- Ends the waist turn of a robot arm: it travels with the turret and hits a fixed buffer just beyond ±170°.
- Datum: waist axis; heights from the turret's lower rim, down positive.
- Turret side: a slot 58 mm long and 8 deep in the rim, which lies between radii 122 and 139. Two M6 threads, 46 mm apart, on a straight line 130 mm from the axis.
- Buffer: urethane ring, 32 across, on a 12 mm pin at radius 135. Its top is 6 mm below the rim and its seat 15 mm below.
- Full drive torque is 315 N m. A run-in at 210°/s carries about 44 J in the arm's links alone.
- Nothing may stand out past radius 139.
- 1,000 a year.

The blow should go into the turret's slot, not into the screws. The dog is therefore a bar 57.9 mm long that fills the slot, with 0.09 mm of play, and the two M6 screws hold it up and keep it from tilting.

A nose 12 mm wide hangs 14 mm below the rim. It overlaps the buffer by 8 mm and clears its seat by 1 mm. Contact comes when 135 × sin a = 16 + 6, so a = 9.4° and the turn ends at 170.6°.

Full drive torque gives 315 / 0.133 ≈ 2.4 kN. With a 10 mm lever on the 16 × 12 mm root that is about 62 MPa, which C45 carries easily. The full-speed run-in is far harder and has to be tested.

It is milled from bright bar. The outer face follows the 139 mm radius, so it lies flush with the turret.

The model, in CadQuery:

```python
"""Stop dog. z runs down the waist axis from the slot's floor, so the turret's rim lies at z = 8; x points out through the nose."""

import math
import cadquery as cq

M6_CLEAR = 6.6
WIDE_PLAY = 0.09


def polar(r, angle, centre=(0, 0)):
    return centre[0] + r * math.cos(math.radians(angle)), centre[1] + r * math.sin(math.radians(angle))


STOP_R = 130
DOG_LENGTH, DOG_BAR, DOG_SCREWS = 58, 8, [(STOP_R, -23), (STOP_R, 23)]
SKIRT_R = 139

DOG_SCREW_SEAT, DOG_BACK, DOG_NOSE, DOG_HEIGHT = DOG_BAR - 1, 123, 12, 22
DOG_CORNER = (DOG_LENGTH - WIDE_PLAY) / 2 - 1
DOG_SIDE = DOG_CORNER + 1
BACK_X, FRONT_X = DOG_BACK + 1, SKIRT_R - 3.8  # centres of the corner rounds, radius 1

# angle at which the flats beside the front corners run into the skirt's radius
LEAN = math.degrees(math.atan2(DOG_CORNER, FRONT_X) - math.acos((SKIRT_R - 1) / math.hypot(FRONT_X, DOG_CORNER)))

dog = (
    cq.Workplane("XY")
    .moveTo(DOG_BACK, -DOG_CORNER)
    .threePointArc(polar(1, 225, (BACK_X, -DOG_CORNER)), (BACK_X, -DOG_SIDE))
    .lineTo(FRONT_X, -DOG_SIDE)
    .threePointArc(polar(1, -(90 + LEAN) / 2, (FRONT_X, -DOG_CORNER)), polar(1, -LEAN, (FRONT_X, -DOG_CORNER)))
    .lineTo(*polar(SKIRT_R, -LEAN))
    .threePointArc((SKIRT_R, 0), polar(SKIRT_R, LEAN))
    .lineTo(*polar(1, LEAN, (FRONT_X, DOG_CORNER)))
    .threePointArc(polar(1, (90 + LEAN) / 2, (FRONT_X, DOG_CORNER)), (FRONT_X, DOG_SIDE))
    .lineTo(BACK_X, DOG_SIDE)
    .threePointArc(polar(1, 135, (BACK_X, DOG_CORNER)), (DOG_BACK, DOG_CORNER))
    .close()
    .extrude(DOG_HEIGHT)
)

# the bar on both sides of the nose
bar_top = cq.Workplane("XY", origin=(0, 0, DOG_BAR))
dog = dog.cut(
    bar_top.pushPoints([(STOP_R, side * (DOG_NOSE + DOG_LENGTH) / 2) for side in (-1, 1)])
    .rect(DOG_LENGTH, DOG_LENGTH)
    .extrude(DOG_HEIGHT)
)

# screw holes and screw seats
dog = (
    dog.copyWorkplane(cq.Workplane("XY", origin=(0, 0, DOG_BAR)))
    .pushPoints(DOG_SCREWS)
    .cboreHole(M6_CLEAR, 10.5, DOG_BAR - DOG_SCREW_SEAT)
)

result = dog
```
